For a toy's coin drawer: the part that the key turns, a quarter turn at 0.07 N m.

Measure from the drawer's outer face along the barrel's axis, z inward, y up. The wall has a 10.3 mm bore, a sunk seat 12.5 across and 0.85 deep, and is 2.1 thick there. A notch through it, from radius 4.25 to 6.25, spans 130 degrees from 20 degrees before top. A slot through it, 2.4 wide, runs from the bore down to y = -6.7 and lets the key's bit pass.

A cam sits on the barrel from z = 6.1 to 12.6, is driven by it without slip, and is held by a 2 x 6 mm screw through its 1.3 mm end. Its skirt presses a foam washer on the wall's inner face, which draws the barrel's head into its seat.

The key enters 5.8 mm. It is 3.4 wide from y = -1 to 3.6 and 1.8 wide below, where its bit reaches y = -6.4. A catch 0.38 high on its top edge, at z = 4.6, should snap in.

Flush face, no lubrication, 100,000 a year.

It turns dry in an ABS wall, so I mould it in acetal, which slides well and takes a snapping key with little wear.

A 12.2 mm head, 0.8 deep, lies in the sunk seat, flush with the drawer. Behind it a 9.9 mm neck turns in the bore. A lug spanning 40 degrees moves in the 130 degree notch, which leaves exactly the 90 degrees asked for.

The end is 7.8 mm across with two flats 6 mm apart. They carry 0.07 N m as a couple of about 20 N, so the screw only holds the cam on. Its 1.6 mm pilot is 5.4 deep for the 4.7 mm of screw that reaches it.

The keyway is 3.7 mm wide above and 2.1 below. The step between them makes two ledges on which the key's wide part lies. Below, the slot is open to the side for the bit. A window in the top from z = 4.6 inward takes the catch. A small flat on the head's edge keeps the gate mark clear of the seat.

The model, in FreeCAD:

```python
"""Lock barrel, y up and z inward. Its face lies flush with the drawer's outer face, which is at z = -49.3 here; a flat on its head takes the gate's mark."""

from math import radians, tan
import FreeCAD as App
import Part
from FreeCAD import Vector

CORE_DRAFT = 0.6  # bosses and bores
GATE_ROOM = 0.55
SMALL_SCREW = (2, 6)
BACK_Z = -49.3
BARREL_D = 10
BARREL_L = 12.6
BARREL_DRIVE = (7.8, 6)
CAM_Z = -44
BARREL_HEAD = (12.2, 0.8)  # it lies sunk in the drawer's wall behind the key's bow
WASHER_SEAT = -47.2
KEY_T = 3.4
KEY_BLADE, KEY_L, KEY_BIT = (-3.6, 3.6), 5.8, (-6.4, 3.2)  # the blade's two edges and its length, the bit's edge and length
KEY_SPINE = (-1, 1.4)
KEY_WEB = 1.8
KEY_CATCH = (4.6, 0.38)
KEY_PLAY = 0.08


def slope(angle):
    return tan(radians(angle))


def box(x0, y0, x1, y1, inset=0.0):
    return [(x0 + inset, y0 + inset), (x1 - inset, y0 + inset), (x1 - inset, y1 - inset), (x0 + inset, y1 - inset)]


def outline(corners, z):
    """The wire through corners (x, y), anticlockwise."""
    points = [Vector(x, y, z) for x, y in corners]
    return Part.makePolygon(points + points[:1])


def box_pad(x0, y0, x1, y1, root, tip):
    """A rectangle extruded along Z from root to tip, narrowing by its draft."""
    inset = abs(tip - root) * slope(CORE_DRAFT)
    return Part.makeLoft([outline(box(x0, y0, x1, y1), root), outline(box(x0, y0, x1, y1, inset), tip)], True, True)


def post(d, root, tip, draft=CORE_DRAFT):
    """A round boss, peg or hole from root to tip, d across at its tip."""
    length = abs(tip - root)
    way = 1 if tip > root else -1
    return Part.makeCone(d / 2 + length * slope(draft), d / 2, length, Vector(0, 0, root), Vector(0, 0, way))


def bore(d, mouth, depth, lead=0.3):
    """A drafted hole of diameter d, down from its mouth, with a lead-in there."""
    down = Vector(0, 0, -1)
    mouth_cone = Part.makeCone(d / 2 + lead, d / 2, lead, Vector(0, 0, mouth), down)
    hole = Part.makeCone(d / 2, d / 2 - depth * slope(CORE_DRAFT), depth - lead, Vector(0, 0, mouth - lead), down)
    return mouth_cone.fuse(hole)


def pilot(screw):
    return round(0.8 * screw[0], 1)


LUG_ANGLE = 20
BARREL_SEAT = BACK_Z + BARREL_HEAD[1]
BARREL_END, KEY_Z = BACK_Z + BARREL_L, BACK_Z


def barrel_flats(root, tip):
    """Two flats carry the key's torque to the cam."""
    half = BARREL_DRIVE[1] / 2
    return post(BARREL_DRIVE[0], root, tip).common(box_pad(-half, -6, half, 6, root, tip))


def keyway():
    """The key's spine lies on its two ledges; between them it is open along the barrel's underside, where the bit stands out."""
    end, wide, narrow = KEY_Z + KEY_L + 0.2, KEY_T / 2 + 2 * KEY_PLAY, KEY_WEB / 2 + 2 * KEY_PLAY
    ledge, roof, low = KEY_SPINE[0] - KEY_PLAY, KEY_BLADE[1] + KEY_PLAY, KEY_BIT[0] - 0.2
    sections = []
    for z, inset in ((KEY_Z, 0), (end, (end - KEY_Z) * slope(CORE_DRAFT))):
        half = [
            (narrow - inset, low + inset),
            (narrow - inset, ledge + inset),
            (wide - inset, ledge + inset),
            (wide - inset, roof - inset),
        ]
        sections.append(outline(half + [(-x, y) for x, y in half[::-1]], z))
    return Part.makeLoft(sections, True, True)


neck_end = CAM_Z + 0.6

head = post(BARREL_HEAD[0], BARREL_SEAT, KEY_Z, 3)
flat_x = BARREL_HEAD[0] / 2 - GATE_ROOM
gate_flat = Part.makeBox(5, 20, 10, Vector(flat_x, -10, KEY_Z - 5))
head = head.cut(gate_flat.rotated(Vector(flat_x, 0, KEY_Z), Vector(0, 1, 0), 3))

neck = post(BARREL_D - 0.1, BARREL_SEAT, neck_end)
drive = barrel_flats(neck_end, BARREL_END)

lug_r = BARREL_HEAD[0] / 2 - 0.8 + 1.5 / 2
lug = Part.makeCylinder(lug_r, WASHER_SEAT - BARREL_SEAT, Vector(0, 0, BARREL_SEAT), Vector(0, 0, 1), 2 * LUG_ANGLE)
lug = lug.rotated(Vector(0, 0, 0), Vector(0, 0, 1), 90 - LUG_ANGLE)

barrel = neck.fuse(head).fuse(drive).fuse(lug).removeSplitter()
barrel = barrel.cut(keyway())

# the window for the key's catch
window = box_pad(-KEY_T / 2 - 0.3, KEY_BLADE[1] - 0.1 + KEY_PLAY - KEY_PLAY, KEY_T / 2 + 0.3, BARREL_D, BARREL_END, KEY_Z + KEY_CATCH[0])
barrel = barrel.cut(window)
barrel = barrel.cut(bore(pilot(SMALL_SCREW), BARREL_END, 5.4))

result = barrel.removeSplitter()
Part.show(result)
```
